Design the leg that joins a drone's chassis to its landing skid. Take x outward from the aircraft's centre line and z up from the ground. The leg's top end is centred at x = 115, z = 197 mm in a socket that points outward and down, 67 degrees below horizontal. Its lower end is centred at x = 313, z = 22 mm in a second socket, 22.6 degrees below horizontal. Both seats are 40 mm deep and 28.8 x 22.4 mm inside, long side along the aircraft, with 7 mm corners. M4 bolts cross them lengthwise, 12 and 35 mm from the top end and 35 mm from the lower end. A hard landing pushes up with 155 N at x = 328. It lives outdoors on wet grass, and 120 are needed a year.

The two sockets differ by 44.4 degrees, so the leg is one tube with one bend and no joint to work loose. Box tube of 28.6 x 22.2 mm (1 1/8 x 7/8 inch) slides into the seats with 0.1 mm all round.

The worst section is at the upper socket's mouth, 197 mm inboard of the load: 155 N x 0.197 m = 30.6 N m. With a 1.5 mm wall the section modulus is about 805 mm³, so the stress is 38 MPa, well inside what aged 6063 carries. The bolt holes are 4.2 mm and sit on the neutral axis, where they cost little strength.

The bend has a 45 mm centre-line radius. Its outer face stretches by 11.1 / 45, about 25%, which hardened tube would not stand. So the tube is bent soft and heat-treated to T6 afterwards. Straights of 104 and 145 mm remain either side, longer than the seats. The holes are drilled after bending, in a jig, so that they match both sockets.

The part in CadQuery (millimetres):

```python
"""Leg."""

from math import atan2, cos, degrees, hypot, radians, sin, tan
import cadquery as cq

SKID_X = 328
SKID_Z = 16
LEG_TOP, LEG_UPPER, LEG_SLOPE = (115, 197), 122, 67
LEG_W, LEG_H, LEG_R, LEG_WALL = 28.575, 22.225, 7, 1.5  # 1 1/8 x 7/8 inch tube
LEG_BEND_R = 45
LEG_BOLTS = (12, 35)
LEG_SEAT_L = 40
BAND_L = 10
TEE_NECK = 16
TEE_BOLT = LEG_SEAT_L - BAND_L / 2
KNEE = (LEG_TOP[0] + LEG_UPPER * cos(radians(LEG_SLOPE)), LEG_TOP[1] - LEG_UPPER * sin(radians(LEG_SLOPE)))
LEG_LOWER_ANGLE = degrees(atan2(KNEE[1] - SKID_Z, SKID_X - KNEE[0]))
LEG_BEND = LEG_SLOPE - LEG_LOWER_ANGLE
LEG_TANGENT = LEG_BEND_R * tan(radians(LEG_BEND / 2))
LEG_STRAIGHTS = (LEG_UPPER - LEG_TANGENT, hypot(KNEE[1] - SKID_Z, SKID_X - KNEE[0]) - TEE_NECK - LEG_TANGENT)


def leg_outline(grow):
    """The outline of the leg's box tube, made larger by grow."""
    return cq.Sketch().rect(LEG_H + 2 * grow, LEG_W + 2 * grow).vertices().fillet(LEG_R + grow)


LEG_FOOT = cq.Location((LEG_BEND_R, 0, -LEG_STRAIGHTS[0]), (0, 1, 0), -LEG_BEND) * cq.Location((-LEG_BEND_R, 0, 0))
FOOT_BOLT = (LEG_FOOT * cq.Location((0, 0, TEE_BOLT - LEG_STRAIGHTS[1]))).toTuple()[0]
LEG_HOLES = [(0, -z) for z in LEG_BOLTS] + [(FOOT_BOLT[0], FOOT_BOLT[2])]  # x, z
LEG_HOLE_D = 4.2


def bent_bar(outline):
    """A solid bar of the given outline, along both straights and the bend."""
    upper, lower = LEG_STRAIGHTS
    top = cq.Workplane("XY").placeSketch(outline).extrude(-upper)
    knee = (
        cq.Workplane("XY", origin=(0, 0, -upper))
        .placeSketch(outline)
        .revolve(LEG_BEND, (LEG_BEND_R, 0, 0), (LEG_BEND_R, -1, 0))
    )
    foot = cq.Workplane(cq.Plane(LEG_FOOT)).placeSketch(outline).extrude(-lower)
    return top.union(knee).union(foot)


def make_leg():
    """A bent box tube, from its top end down -z. Here z lies along the upper straight, not upright as on the aircraft, and the bend turns toward +x."""
    holes = cq.Workplane("XZ").pushPoints(LEG_HOLES).circle(LEG_HOLE_D / 2).extrude(LEG_W, both=True)
    return bent_bar(leg_outline(0)).cut(bent_bar(leg_outline(-LEG_WALL))).cut(holes)


result = make_leg()
```
